- Lifts one corner of a 2.2 kg drone. It turns anticlockwise, seen from above.
- Wanted: 8.5 N at 10,500 rpm from a motor that peaks at 0.15 N m.
- Datum: z = 0 is the rotor's seat, a face 10 mm across.
- Stud: 5.88 mm round with two flats 5.2 mm apart, up to z = 5.8; then M5 thread from z = 7.1 to 13.3. A 0.6 mm washer, 9 mm across, and a nut that needs 5 mm of thread clamp the hub.
- Room: the next rotor's axis is 249 mm away, and the tips should pass at least 30 mm apart. The motor's crown lies 1.3 mm below the seat at its middle and 2.1 mm at its 13.7 mm radius.
- Flown outdoors and often replaced: 1,200 a year of this hand.

Thrust from a small disc calls for blade area, so there are four blades on a 203 mm diameter. Their tips pass the neighbour's by 46 mm. The pitch is about 76 mm over the outer three quarters: the blade angle falls from 30 degrees near the hub to 6.8 at the tip, while the chord grows from about 8 mm at the hub to 21.

Glass-filled nylon is moulded in a two-part tool; the blades don't overlap from above, so no slides are needed. Edges are 0.8 mm thick so that they fill.

A blade weighs about 3.1 g with its centre at 54 mm. At 1,100 rad/s it pulls 0.0031 × 0.054 × 1,100² = 203 N, or 11 MPa on the 19 mm² near the root. Lift adds a similar bending stress, which is why thickness rises from 1.2 mm at the tip to about 3.6 at the hub.

The hub is 13 mm across and 7.5 mm high, which leaves the nut its thread. Flats 5.32 mm apart carry the torque.

The model, in FreeCAD:

```python
"""Propeller CCW. The hub's underside, here z = -3.5, rests on the rotor's seat: heights here are 3.5 mm less than the brief's."""

import math
import FreeCAD as App
import Part
from FreeCAD import Vector

STUD_PLAY = 0.12
STUD_D = 6
STUD_FLATS = 5.2
BLADES, PROP_HUB_D, PROP_HUB = 4, 13, (-3.5, 4)
BLADE_DROP, BLADE_EDGE = 1.3, 0.8
BLADE_ROWS = [(5, 7.5, 24, 4.2), (12, 9, 30, 3.3), (22, 13, 28, 2.6), (35, 17, 19, 2.1), (48, 18.8, 14, 1.8),
              (61, 20, 11.2, 1.6), (74, 20.8, 9.3, 1.45), (87, 21, 7.9, 1.3), (101, 21, 6.8, 1.2)]  # radius, chord, angle, thickness


def sin(a):
    return math.sin(math.radians(a))


def cos(a):
    return math.cos(math.radians(a))


def blade_edges(chord, angle, hand):
    """The trailing and the leading edge of a blade's flat underside, as (y, z)."""
    y, z = hand * chord / 2 * cos(angle), chord / 2 * sin(angle)
    return (-y, -z - BLADE_DROP), (y, z - BLADE_DROP)


def blade(hand):
    """One square-tipped blade along x; hand is 1 if it turns anticlockwise, seen from above."""
    sections = []
    for radius, chord, angle, thickness in BLADE_ROWS:
        (y0, z0), (y1, z1) = blade_edges(chord, angle, hand)
        start, end = Vector(radius, y0, z0 + BLADE_EDGE), Vector(radius, y1, z1 + BLADE_EDGE)
        underside = Part.makePolygon([start, Vector(radius, y0, z0), Vector(radius, y1, z1), end])
        top = Part.BezierCurve()
        top.setPoles([end, Vector(radius, y1 * 0.35, (z1 - z0) * 0.175 - BLADE_DROP + 2 * thickness - BLADE_EDGE), start])
        sections.append(Part.Wire(underside.Edges + [top.toShape()]))
    return Part.makeLoft(sections, True, False, False, 8)


def stud_bore(height):
    """The bore that fits the adapter's stud and its two flats, from -height to height."""
    width, depth = STUD_D + 1, STUD_FLATS + STUD_PLAY
    stud = Part.makeCylinder(STUD_D / 2, 2 * height, Vector(0, 0, -height))
    return stud.common(Part.makeBox(width, depth, 2 * height, Vector(-width / 2, -depth / 2, -height)))


hand = 1

r, one_blade = PROP_HUB_D / 2, blade(hand)
waist = -BLADE_DROP + BLADE_EDGE / 2
lower = Part.makeCone(r - 0.06, r, waist - PROP_HUB[0], Vector(0, 0, PROP_HUB[0]))
upper = Part.makeCone(r, r - 0.1, PROP_HUB[1] - waist, Vector(0, 0, waist))
part = lower.fuse(upper).removeSplitter()
for i in range(BLADES):
    part = part.fuse(one_blade.rotated(Vector(0, 0, 0), Vector(0, 0, 1), i * 360 / BLADES))
part = part.removeSplitter()

result = part.cut(stud_bore(PROP_HUB[1] + 1))
Part.show(result)
```
